The front housing of a planetary gearbox holds the output shaft against a belt pull of 3,142 N, 36.5 mm in front of its mounting face, and passes 144 N m to a plate with an 80 mm bore and four M6 threads on 100 mm. Measured backward from that face, two taper roller bearings with 55 mm outer rings stand with their thick ends at 21.5 and 24 mm, a carrier of 58 mm turns from 41 mm on, and a ring gear of 89.5 mm begins at 45.5 mm, with a 69.99 mm spigot 3 mm long, eight M5 threads on 78 mm and a 4 mm dowel midway between two of them, standing out 4 mm. A 40 x 62 x 7 mm seal closes the front, the flange must be 90 mm square, the unit runs warm and must be light, and 2,000 are needed a year.

Low mass asks for aluminium. A length of 90 mm square 6061-T6 bar already has the flange's shape, so turning and drilling do the rest without a casting tool.

The bearing seats are bored to 54.95 mm, 0.05 mm tight. Aluminium grows away from steel by about 0.036 mm on 55 mm over 60 K, so the rings stay held. A rib 2.5 mm wide between the seats takes the thrust of both bearings. The seal sits in front, partly inside the 3 mm pilot, which saves length.

The flange is 8 mm thick, with a neck of 86 mm behind it that leaves room for the M6 heads. The eight M5 screws enter from the front. Their heads lie 0.5 mm under the mounting face, so they stay clear of the plate.

At the rear, a 70 mm recess to H7 centres the ring gear, and a slip hole of 4.1 mm takes the dowel. Paint is masked off the fits.

The model, in build123d:

```python
"""Output housing."""

import math
from build123d import *

PILOT_PLAY = 0.03
EDGE_BREAK = 0.5  # on the edges of the square flange, which a hand meets
CLEARANCE = {2: 2.4, 2.5: 2.9, 3: 3.4, 5: 5.5, 6: 6.6, 8: 9}
BEARINGS = {"32006": (30, 55, 17), "6906": (30, 47, 9), "6004": (20, 42, 12), "6202": (15, 35, 11)}
SEAL_W = 7  # DIN 3760
SQUARE, BARREL_D = 90, 89.5
FLANGE_T, FLANGE_CORNER_D, FLANGE_PCD, PILOT_D, PILOT_H = 8, 119, 100, 80, 3
NECK_D, NECK_END, WAIST_D, WAIST_END = 86, 16, 87.5, 30
RING_X = 45.5
SEAM = 0.4
CORNER_ANGLES = (45, 135, 225, 315)
SPIGOT_D = 70
SPIGOT_FRONT = 3
CASE_PCD = 78
CASE_SINK_D = 9.5
FRONT_SCREW_ANGLES = [22.5 + 45 * k for k in range(8)]
FRONT_SCREW_Z = 5.5
DOWEL_D = 4
DOWEL_L = 10
DOWEL_ANGLES = (270, 90)
OUT_BORE, OUT_OD, OUT_W = BEARINGS["32006"]
CAGE_D = 58
CAGE_Z = 41
OUT_FIT = 0.05
OUT_RIB_BORE = 48
OUT_RIB_W = 2.5
OUT_SEAL_OD = 62
OUT_RIB_Z = CAGE_Z - OUT_W - OUT_RIB_W


def on_circle(diameter, angles):
    return [(diameter / 2 * math.cos(math.radians(a)), diameter / 2 * math.sin(math.radians(a))) for a in angles]


def contours(outside, bore=None):
    """Both contours with their chamfers worked out, as lists of (diameter, z)."""
    bore = bore or [(0, outside[0][1]), (0, outside[-1][1])]
    loop, done = [*outside, *bore[::-1]], []
    for k, (d, z, *size) in enumerate(loop):
        ends = [(d, z)]
        if size:
            ends = []
            for other in (loop[k - 1], loop[(k + 1) % len(loop)]):
                part = size[0] / math.hypot((other[0] - d) / 2, other[1] - z)
                ends.append((d + (other[0] - d) * part, z + (other[1] - z) * part))
        done.append(ends)
    return sum(done[: len(outside)], []), sum(done[len(outside) :], [])[::-1]


def half_section(outside, bore=None, blends=()):
    """blends: (diameter, z, radius) of the corners that are rounded."""
    outside, bore = contours(outside, bore)
    with BuildSketch(Plane.XZ) as section:
        Polygon(*[(d / 2, z) for d, z in outside + bore[::-1]], align=None)
        for d, z, radius in blends:
            fillet(section.vertices().sort_by_distance((d / 2, z))[0], radius)
    return section.sketch


def blind_hole(d, depth, tap=0, tap_depth=0):
    """A drilled hole from z = 0 down, with the drill's point."""
    thread = [(tap, 0), (tap, -tap_depth), (d, -tap_depth)] if tap else [(d, 0)]
    points = [(0, 0), *thread, (d, -depth), (0, -depth - 0.3 * d)]
    with BuildPart() as hole:
        with BuildSketch(Plane.XZ):
            Polygon(*[(a / 2, z) for a, z in points], align=None)
        revolve(axis=Axis.Z)
    return hole.part


def from_above(z, places):
    return Locations(*[Pos(x, y, z) for x, y in places])


def from_below(z, places):
    return Locations(*[Pos(x, y, z) * Rot(180, 0, 0) for x, y in places])


UP = (Align.CENTER, Align.CENTER, Align.MIN)
HOUSING_OUTSIDE = [
    (PILOT_D - PILOT_PLAY, -PILOT_H, 0.5),
    (PILOT_D - PILOT_PLAY, 0),
    (FLANGE_CORNER_D, 0, EDGE_BREAK),
    (FLANGE_CORNER_D, FLANGE_T, EDGE_BREAK),
    (NECK_D, FLANGE_T),
    (NECK_D, NECK_END - 0.75),
    (WAIST_D, NECK_END),
    (WAIST_D, WAIST_END),
    (BARREL_D, WAIST_END + 1),
    (BARREL_D, RING_X, SEAM),
]
HOUSING_BORE = [
    (OUT_SEAL_OD, -PILOT_H, 0.6),
    (OUT_SEAL_OD, SEAL_W - PILOT_H),
    (OUT_OD - OUT_FIT, SEAL_W - PILOT_H, 0.6),
    (OUT_OD - OUT_FIT, OUT_RIB_Z),
    (OUT_RIB_BORE, OUT_RIB_Z),
    (OUT_RIB_BORE, OUT_RIB_Z + OUT_RIB_W),
    (OUT_OD - OUT_FIT, OUT_RIB_Z + OUT_RIB_W),
    (OUT_OD - OUT_FIT, CAGE_Z - 1, 0.6),
    (CAGE_D + 2, CAGE_Z - 1),
    (CAGE_D + 2, RING_X - SPIGOT_FRONT - 0.2),
    (SPIGOT_D, RING_X - SPIGOT_FRONT - 0.2),
    (SPIGOT_D, RING_X, 0.5),
]
FRONT_DOWEL, REAR_DOWEL = on_circle(CASE_PCD, DOWEL_ANGLES)
DOWEL_SLIP_D = DOWEL_D + 0.1


def square_edges(part, *levels):
    """The straight edges of a square flange at these heights."""
    return part.edges().filter_by(GeomType.LINE).filter_by(lambda edge: edge.length > SQUARE / 2 and round(edge.center().Z, 3) in levels)


with BuildPart() as housing:
    revolve(half_section(HOUSING_OUTSIDE, HOUSING_BORE), Axis.Z)
    Box(SQUARE, SQUARE, 4 * RING_X, mode=Mode.INTERSECT)
    chamfer(square_edges(housing, 0, FLANGE_T), EDGE_BREAK)
    with from_above(0, on_circle(FLANGE_PCD, CORNER_ANGLES)):
        Cylinder(CLEARANCE[6] / 2, FLANGE_T, align=UP, mode=Mode.SUBTRACT)
    with from_below(-PILOT_H, on_circle(CASE_PCD, FRONT_SCREW_ANGLES)):
        CounterBoreHole(CLEARANCE[5] / 2, CASE_SINK_D / 2, PILOT_H + FRONT_SCREW_Z)
    with from_above(RING_X, [FRONT_DOWEL]):
        add(blind_hole(DOWEL_SLIP_D, DOWEL_L / 2), mode=Mode.SUBTRACT)

result = housing.part
```
